Two hydraulic hoses pass through a window in a tug's steel bulkhead and must be held just behind it, so that their slack stays in front.

Datum: the bulkhead's rear face, and the hoses' common level.
- The hoses run level and square to the bulkhead, 20 mm apart.
- They lie in a bought twin clamp, 36 mm across and 30 mm along the hoses. Its foot is 13.2 mm below their level.
- One M6 × 40 screw goes down through the clamp's middle, with 29.4 mm of its length in clamp and cover.
- The clamp must stand at least 5 mm behind the bulkhead.
- The window is 86 mm wide, and its lower edge is 25 mm below the hoses. The 15.9 mm plate below it is free.
- Each hose can put 40 N and 2 N m on the clamp.
- Damp, salty air.

Two per machine, 24 a year.

A piece of standard angle does this without a bend or a fixture: 50.8 mm legs, 6.35 mm thick, sawn 50 mm long. It is S235, is welded to the bulkhead, and is painted with it against the salt air.

One leg lies level under the clamp. Its M6 hole is in the middle of the leg, 25.4 mm from the bulkhead, which puts the clamp's front edge 10.4 mm behind the plate. The other leg hangs down. Its top 12 mm stands behind the open window, but the 39 mm below bears on the plate and takes the weld.

The screw has 10.6 mm left below the clamp, so the hole is tapped right through and the tip comes out underneath. That gives six turns of thread. Both hoses together make about 5.5 N m at the leg's root, or 16 MPa. The edges are tumbled, since hands and hoses pass close by.

CAD program (CadQuery, mm):

```python
"""Hose bracket. An angle on the back of the bulkhead, under a window; it carries the two hoses' clamp on its face y = 0, which lies 13.2 below their level.

x runs back from the bulkhead's rear face, and y runs down.
"""

import cadquery as cq

T1_4 = 6.35
HOSE_BRACKET, HOSE_BRACKET_L = 50.8, 50  # the legs and the length of the angle under that clamp

bracket = (
    cq.Workplane("XY")
    .polyline([(0, 0), (HOSE_BRACKET, 0), (HOSE_BRACKET, T1_4), (T1_4, T1_4), (T1_4, HOSE_BRACKET), (0, HOSE_BRACKET)])
    .close()
    .extrude(HOSE_BRACKET_L / 2, both=True)
    .copyWorkplane(cq.Workplane("XZ"))
    .pushPoints([(HOSE_BRACKET / 2, 0)])
    .hole(6, T1_4)
)

result = bracket
```
